In a toy quadcopter, a soft lithium pouch cell lies under the steel cover of a memory card socket, and the two must never touch. We need something between them, 100,000 a year, fitted by hand.

Measure from the middle of the cover's front edge. The cover is 15.95 mm long, running aft, and 13.85 mm wide, and faces down. The cell is 17 mm wide, reaches forward past the cover, and ends 14.5 mm aft of the datum. Its top lies 0.77 mm below the cover, and 0.7 mm of that must stay free for swelling. A foam strip ends 0.9 mm ahead of the datum. From 15.4 mm aft, two ribs come up to within 0.15 mm of the cover's rear corners; stay clear of them. The cell weighs 4.5 g and can be thrown against the cover in a 1.5 m fall.

Only 0.07 mm of the gap may be used, so this is a film: PET, 0.05 mm thick, with at most 0.02 mm of adhesive, which together leave 0.70 mm for the cell. A thicker coat would eat into the room for swelling. PET insulates, and is tough enough at that thickness to be handled and to take a knock from a 4.5 g cell.

It is a plain rectangle of 16 x 14.6 mm, die cut. It starts 0.7 mm ahead of the cover and overhangs it by almost 0.4 mm on each side, so the sheet steel's front and side edges are covered too. At the rear it stops 15.3 mm aft: past the end of the cell, but short of the two ribs. The front edge stays 0.25 mm off the foam strip.

Corners are rounded to 1 mm so that they don't lift. Adhesive on the upper face holds it to the cover, so the bench needs no other fixing.

CAD program (build123d, mm):

```python
"""Insulating film, without its adhesive.

The origin is the middle of the film's lower face, 7.3 mm aft of the cover's front edge; x runs aft and z up, toward the cover.
"""

from build123d import *

FILM = (16.0, 14.6, 0.05)
DIE_CORNER = 1.0


def die_cut(length, width, thickness):
    with BuildPart() as part:
        with BuildSketch():
            RectangleRounded(length, width, DIE_CORNER)
        extrude(amount=thickness)
    return part.part


result = die_cut(*FILM)
```
